A padded leg cradle hangs from a horizontal stainless tube, 35 × 20 mm with 3 mm walls and its 20 mm side upright, and this piece carries the load from the tube's end down to an 8 mm stainless plate. From the corner where the two axes meet, the plate's near face is at x = 10 and its top edge 117 mm down; hand knobs 32 mm in diameter slide past underneath, their centres 168 mm down, and any open end gets a cap 4 mm thick. At worst the cradle pulls down with 350 N, 130 mm to the side of this piece's axis; both joints are permanent, the surface is wiped daily, and 150 are made a year.

The offset load bends the piece with 350 × 0.13 = 46 N m along its whole length, so a closed section suits it. I use the neighbour's own tube, 35 × 20 × 3 mm in 304. The two then meet in a plain 45 degree mitre with matching walls, and sawing is the only work.

The 20 mm side lies along x, which puts the outer face at x = 10, flat against the plate. In that weaker direction the section modulus, less the rounded corners, is about 1,560 mm³, so the stress is 29 MPa, far below what 304 bears.

The foot ends 145 mm below the corner. That laps the plate by 28 mm for welding. The knobs' tops pass at 152 mm, so a 4 mm cap still clears them by 3 mm. A longer arm would soon foul them.

The part in FreeCAD (millimetres):

```python
"""Drop arm."""

import FreeCAD as App
import Part
from FreeCAD import Vector

ARM_WALL = 3
SLIDE_Z = (146, 186)
CRADLE_ARM = (35, 20)
DROP_FOOT = 51
ARM_Z = SLIDE_Z[1] + CRADLE_ARM[1] / 2


def rounded_bar(z, w, h, length, radius):
    bar = Part.makeBox(w, h, length, Vector(-w / 2, -h / 2, z))
    uprights = [e for e in bar.Edges if e.BoundBox.ZLength > length / 2]
    return bar.makeFillet(radius, uprights)


def box_tube(z, w, h, wall, length):
    outer = rounded_bar(z, w, h, length, wall + 1)
    inner = rounded_bar(z, w - 2 * wall, h - 2 * wall, length, 1)
    return outer.cut(inner)


def mitre(shape, point, waste):
    """Saws off all that lies from point toward waste."""
    size = 200
    block = Part.makeBox(size, size, size, Vector(-size / 2, -size / 2, 0))
    block.Placement = App.Placement(point, App.Rotation(Vector(0, 0, 1), waste))
    return shape.cut(block)


arm = box_tube(DROP_FOOT - ARM_Z, *CRADLE_ARM[::-1], ARM_WALL, ARM_Z - DROP_FOOT + CRADLE_ARM[1])
arm = mitre(arm, Vector(0, 0, 0), Vector(-1, 0, 1))

result = arm
Part.show(result)
```
